- Drive wheel of a 7 kg robotic mower, for grass slopes of 25 %.
- The axle runs 93 mm above the ground. Datum: the wheel's outer plane on the axle; outward is positive.
- Steel hub: 17 mm hexagon from −28 to −13 mm, then a 12.4 mm round nose to −10.15 mm. A 16 mm washer and M8 nut clamp from outside at −10 mm.
- Snap-on cover: 140.7 mm plug with a 142.1 mm bead, which needs something to catch behind at −3 mm.
- Behind the wheel: a fixed 23.4 mm boss with the shaft's seal, ending at −30.5 mm; screw heads up to −36.8 mm.
- Loads: 24 N standing, 72 N in a bump, 4 N m peak torque.
- Long wet grass, sun, grit. Our moulds should do without slides where they can.
- 120,000 a year.

Grip, torque and a mould without slides shape this wheel. Glass-filled polypropylene is stiff enough and takes up no water. Peak torque presses the hexagonal socket with about 5.5 MPa at its corners.

The web is 3 mm thick and the hub's nose reaches only 2.85 mm into it, so the nut nips the web by 0.15 mm and the wheel can't rattle.

The tread is a thin drum of 87 mm radius with 22 tapered lugs out to 93 mm, one every 27 mm, which dig into turf. Twelve ribs behind the web brace the drum.

Six lips inside the outer recess catch the cover's bead. A window in the web under each lip lets the core reach its underside, so no slide is needed. A ring behind the web surrounds the fixed boss and keeps grass from winding onto the shaft's seal.

The part in build123d (millimetres):

```python
"""Wheel."""

import math
from build123d import *

WALL = 3  # web and outer rim
DRAFT = 1  # degrees
AXLE_Z = WHEEL_R = 93
TREAD_R, LUGS, WHEEL_IN, WHEEL_OUT = 87, 22, 115, 150
HUB_IN, HUB_OUT = 122, 140
DRIVE_AF = 17
DRIVE_NOSE_D = 12.4


def slope(depth, angle=DRAFT):
    return abs(depth) * math.tan(math.radians(angle))


def polar(r, angle, x=0, y=0):
    return x + r * math.cos(math.radians(angle)), y + r * math.sin(math.radians(angle))


def whole(half):
    """A closed outline from one half, mirrored in the x axis."""
    return [*half, *((x, -y, r) for x, y, r in reversed(half) if y)]


def rectangle(length, width, r, x=0, y=0):
    return [(x + a * length / 2, y + b * width / 2, r) for a, b in ((1, 1), (-1, 1), (-1, -1), (1, -1))]


def outline(corners, grow=0.0, z=0.0):
    """A polygon through corners (x, y, radius), counter-clockwise, with rounded corners, grown outward."""
    points, arcs = [Vector(c[0], c[1], z) for c in corners], []
    for k, p in enumerate(points):
        a, b = (p - points[k - 1]).normalized(), (points[(k + 1) % len(points)] - p).normalized()
        turn, out = math.atan2(a.cross(b).Z, a.dot(b)), Vector(a.Y + b.Y, -a.X - b.X)
        p += out * (grow / (1 + a.dot(b)))
        r = max(corners[k][2] + math.copysign(1, turn) * grow, 0.3) if corners[k][2] else 0
        reach = r * math.tan(abs(turn) / 2)
        arcs.append((p - a * reach, p - out.normalized() * math.copysign(r / math.cos(turn / 2) - r, turn), p + b * reach))
    edges = []
    for arc, following in zip(arcs, arcs[1:] + arcs[:1]):
        if (arc[0] - arc[2]).length > 1e-6:
            edges.append(Edge.make_three_point_arc(*arc))
        edges.append(Edge.make_line(arc[2], following[0]))
    return Wire(edges)


def stack(corners, *levels):
    """A drafted solid: the outline at each (height, growth)."""
    return Solid.make_loft([outline(corners, grow, z) for z, grow in levels], ruled=True)


def turned(*profile):
    """A solid of revolution about z, from (radius, height) points."""
    return Solid.revolve(Face(Wire.make_polygon([(r, 0, z) for r, z in profile])), 360, Axis.Z)


def pegs(places, d, root, tip, angle=0.6):
    """Bosses, or the pins that form holes: d across at the tip, and drafted wider toward the root."""
    peg = turned((0, root), (d / 2 + slope(tip - root, angle), root), (d / 2, tip), (0, tip))
    return [Pos(p[0], p[1]) * peg for p in places]


def rib(a, b, root, tip, thick=1.6, angle=0.6):
    """A drafted rib from a to b."""
    length, turn = math.dist(a[:2], b[:2]), math.degrees(math.atan2(b[1] - a[1], b[0] - a[0]))
    place = Pos((a[0] + b[0]) / 2, (a[1] + b[1]) / 2) * Rot(0, 0, turn)
    return place * stack(rectangle(length, thick, 0), (root, slope(tip - root, angle)), (tip, 0))


def brick(x0, x1, y0, y1, z0, z1):
    return Solid.make_box(x1 - x0, y1 - y0, z1 - z0, Plane((x0, y0, z0)))


WEB_Z = HUB_OUT - WHEEL_OUT  # the wheel's outer side is z = 0
RECESS_R, LIP_R, LIPS = 71.4, 70.5, 6
DRIVE_HEXAGON = [(*polar(DRIVE_AF / math.sqrt(3), 15 + 60 * k), 1) for k in range(6)]


def lip_windows(top=WEB_Z + 1):
    """Under each lip of the wheel, so that it moulds without slides."""
    return [Rot(0, 0, 360 * k / LIPS) * stack(rectangle(5, 15, 0, RECESS_R - 2.6), (WEB_Z - WALL - 1, 0.2), (top, 0)) for k in range(LIPS)]


back, hub = WHEEL_IN - WHEEL_OUT, HUB_IN - WHEEL_OUT
with BuildPart() as wheel:
    add(turned((0, WEB_Z), (RECESS_R - 0.15, WEB_Z), (RECESS_R, 0), (TREAD_R - 0.4, 0), (TREAD_R + 0.2, back), (TREAD_R - 2.8, back),
               (TREAD_R - 3.4, -WALL), (RECESS_R + 2.9, -WALL), (RECESS_R + 2.7, WEB_Z - WALL), (0, WEB_Z - WALL)))
    flank = [(TREAD_R - 1.5, -6, 0), (TREAD_R + 1.2, -2.4, 3), (WHEEL_R - 0.5, -1.1, 1)]
    lug = stack(whole(flank), (back, 0.5), (0, 0.1))
    with PolarLocations(0, LUGS):
        add(lug)
    # hub, grass labyrinth, spokes and the lips for the snap-on cover
    add(pegs([(0, 0)], DRIVE_AF + 7, WEB_Z - 1, hub))
    add(turned((17.6, WEB_Z - 1), (19.8, WEB_Z - 1), (19.5, hub - 6), (17.9, hub - 6)))
    with PolarLocations(0, LIPS, 15):
        add(rib((11, 0), (18.5, 0), WEB_Z - 1, hub + 1, 1.8))
    with PolarLocations(0, 2 * LIPS, 15):
        add(rib((19, 0), (TREAD_R - 2.6, 0), -2, back + 6, 1.8).cut(pegs([(0, 0)], 2 * RECESS_R + 3, 0, WEB_Z - 1)[0]))
    with PolarLocations(0, LIPS):
        add(turned((LIP_R + 0.7, 0), (RECESS_R + 1, 0), (RECESS_R + 1, -3), (LIP_R, -3), (LIP_R, -2)) & brick(60, 80, -6.5, 6.5, -4, 1))
    add(lip_windows(), mode=Mode.SUBTRACT)
    add(stack(DRIVE_HEXAGON, (hub - 0.01, 0.7), (hub + 0.8, 0.18), (WEB_Z - WALL, 0.05)), mode=Mode.SUBTRACT)  # socket for the hub
    with Locations((0, 0, WEB_Z)):
        Hole(DRIVE_NOSE_D / 2 + 0.1, WALL)

result = wheel.part
```
